Two air lines of 3.2 mm and a sensor lead of 3 mm run along the last axis of a robot's wrist, straight through a gear room filled with grease. Grease must stay in, and blast grit and melt water out.

Datum: the last reducer's output face, on the axis; plus is toward the tool (mm).

- Tool flange: a recess of diameter 24 from 0 to 3, then a bore of 17 up to its face at 7. It turns ±360° at up to 1,000°/s, and the lines' front ends turn with it.
- Reducer and gear: a hollow shaft of bore 14, spinning thirty times as fast.
- Rear wall: a shaft seal for diameter 13, from -96 to -99, with its lip toward the grease.
- An O-ring 20 x 1.5 is to seal at the tool flange.
- 10 a year.

One tube can do both jobs: it guides the lines and forms the inner wall of the grease room. It turns with the tool flange, so only the rear end needs a moving seal.

That seal fixes the outside at 13 mm, which leaves 0.5 mm round the tube in the spinning shaft. The bore is 11 mm, enough for the three lines. The tube runs back to -100, past the seal. Its end is tapered, but only to 12.4 mm, and a 13 mm shaft should start at 11 mm to enter a lip without cutting it. The 1 mm wall has no room for that, so I have the tube go in with a greased plug in its rear end, whose head tapers from 12.4 mm to under 11 mm and is drawn out behind the seal. The bore's rear edge is rounded by 0.4 mm, because the lines rub on it as the tube turns, and a sharp edge would cut into them. At 1,000°/s the surface moves at only 0.11 m/s under the lip, which acetal stands.

In front, a 23.6 mm flange lies in the recess. I make it 1.8 mm thick, so 1.2 mm remains for the 1.5 mm O-ring. That squeezes the ring by 20 % and presses the liner against the reducer. The nose ends at 6.7 ± 0.1, which is 0.3 mm short of the tool flange's face. Level with that face, it would have nothing for tolerances: 0.1 mm too long, it would hold off whatever is bolted there.

The part in CadQuery (millimetres):

```python
"""Wrist liner."""

import cadquery as cq

WRIST_SEAL, LINER_RING = (13, 19, 3), (20, 1.5, 1.2)  # shaft, seat, width; the O-ring's inside, its cord, and the gap that squeezes it
LINER_FLANGE, LINER_PLAY = 3, 0.2

# the flange lies captive between a reducer's output and the next link
tube, bore, length, flange = WRIST_SEAL[0], 11, 100, 24  # the wrist's runs right through the gears' room, sealed at both ends
nose_high, play = 6.7, LINER_RING[2]  # its nose stays 0.3 below the tool flange's face
rim, nose, thick = (flange - 2 * LINER_PLAY) / 2, (17 - LINER_PLAY) / 2, LINER_FLANGE - play

# its rear end goes through the seal's lip on a greased, tapered plug
outside = [
    (tube / 2 - 0.3, -length),
    (tube / 2, 0.8 - length),
    (tube / 2, 0),
    (rim, 0),
    (rim, thick),
    (nose, thick),
    (nose, nose_high - 0.5),
    (nose - 0.5, nose_high),
]
inside = [(bore / 2, -length), (bore / 2, nose_high - 1), (bore / 2 + 1, nose_high)]

result = (
    cq.Workplane("XZ")
    .polyline(outside + inside[::-1])
    .close()
    .revolve(360, (0, 0, 0), (0, 1, 0))
    .faces("<Z")
    .edges(cq.selectors.RadiusNthSelector(0))
    .fillet(0.4)  # the lines rub on the bore's rear edge
)
```
